On our sack gripper a guided air cylinder hangs between the jaws and presses the sack down. It needs a mount.

Take the turning axis as centre. Above is a 12 mm plate with a window 200 x 220 mm, and beside the window are four M8 threads at x = ±120, y = ±20. The cylinder body is 48 x 112 mm, the long side along y, with four M8 threads in its top at x = ±16, y = ±48. Its two 20 mm guide rods, at y = ±39, rise through the mount whenever the cylinder retracts.

It pushes with up to 480 N. When the head brakes, the sack also drags sideways at the press plate with about 230 N, some 280 mm below you. The jaw shafts and their bearings leave room to x = ±150. This rides on the fastest axis, so mass counts. Sixty a year.

The cylinder is smaller than the window above it, so the mount is a bridge: a flat plate, 270 x 124 mm, screwed up on both sides of the opening with the body hanging from its middle.

I cut it by laser from 12 mm 6061, which weighs a third of steel. The weak line runs through the two rod holes, where 80 mm of width is left. The push of 480 N over 240 mm between screws gives 29 Nm, 15 MPa. The sideways drag makes 64 Nm, half of it on each side, and adds about 17 MPa. Stiffness matters more than strength here, so I don't go thinner.

Rod holes of 22 mm leave 1 mm round each rod. All eight screw holes are 9 mm, drilled in a jig. The width gives the body 6 mm of cover at each end.

The model, in CadQuery:

```python
"""Holder base."""

import cadquery as cq

ALU_T = 12
HOLDER_RODS = [(0, -39), (0, 39)]
HOLDER_SCREWS, HOLDER_BASE_SCREWS = [(x, y) for x in (-16, 16) for y in (-48, 48)], [(x, y) for x in (-120, 120) for y in (-20, 20)]

result = (
    cq.Workplane("XY")
    .rect(270, 124)
    .extrude(ALU_T)
    .edges("|Z")
    .fillet(8)
    .cut(cq.Workplane("XY").pushPoints(HOLDER_RODS).circle(22 / 2).extrude(ALU_T))
    .cut(cq.Workplane("XY").pushPoints(HOLDER_SCREWS + HOLDER_BASE_SCREWS).circle(9 / 2).extrude(ALU_T))
)
```
